Two arms of a television mount end at this part, which turns on them and carries the screen's tilt hinge. From the point midway between its two upright 8 mm bolts, these stand 30 mm to each side, through tubes 40 mm high and 20 mm wide that run on 11.5 mm past the bolt, with 1.6 mm washers above and below; two level struts, 10 mm across, lie on its front with axes 26 mm ahead and 12 mm up and down. The tilting part's cheeks leave 87 mm of width, the folded head has 10.5 mm free behind the bolts, and the rated screen puts 41 N m on this part; 60,000 a year.

The arms need a support above and below, and the struts need a flat face in front, so a channel open to the rear does both. I fold it from 2.5 mm S355 strip in a progressive die.

The struts' axes put the web's front at 21 mm and its back at 18.5 mm. An arm's corner swings at √(11.5² + 10²) = 15.2 mm, so it turns freely behind the web.

The jaws are 43.8 mm apart: tube, two washers and 0.6 mm for paint and fit. They end in 10 mm radii about the bolts, which leaves nearly 6 mm of steel round each 8.3 mm hole and 0.5 mm behind when folded. The bracket is 80 mm wide, inside the cheeks. The 41 N m becomes 41 / 0.0463 = 0.9 kN in each jaw, shared by two bolts. The struts, welded along the web, also stiffen it.

The model, in FreeCAD:

```python
"""Swivel bracket.

The origin is the middle of the web's back, 18.5 mm ahead of the point midway between the bolts; z points ahead and y up.
"""

import FreeCAD as App
import Part
from FreeCAD import Vector

SIDES = (-1, 1)
FIT = 0.3
TUBE_H = 40
WASHER_T = 1.6
M8_HOLE = 8.3
CLEVIS = TUBE_H / 2 + WASHER_T + FIT  # half the room between the two sheets that hold an arm
THICK = 2.5
BEND_R = 2
HEAD_PIVOT, JAW_R, SWIVEL_WEB = 30, 10, 18.5
EPS = 1e-6

length, tip = 2 * (HEAD_PIVOT + JAW_R), -SWIVEL_WEB - JAW_R


def bent_block(half_width, top, radius):
    """Block from the tip to top, with its two long top edges rounded."""
    block = Part.makeBox(length, 2 * half_width, top - tip, Vector(-length / 2, -half_width, tip))
    bends = [
        e for e in block.Edges
        if e.CenterOfMass.z > top - EPS and abs(e.CenterOfMass.x) < EPS
    ]
    return block.makeFillet(radius, bends)


room = bent_block(CLEVIS, 0, BEND_R)
holes = [
    Part.makeCylinder(
        M8_HOLE / 2, 2 * TUBE_H, Vector(s * HEAD_PIVOT, -TUBE_H, -SWIVEL_WEB), Vector(0, 1, 0)
    )
    for s in SIDES
]

# jaws above and below the front arms
bracket = bent_block(CLEVIS + THICK, THICK, BEND_R + THICK).cut(room)
corners = [
    e for e in bracket.Edges
    if e.CenterOfMass.z < tip + EPS and abs(e.CenterOfMass.x) > length / 2 - EPS
]
bracket = bracket.makeFillet(JAW_R, corners).cut(holes)

result = bracket
Part.show(result)
```
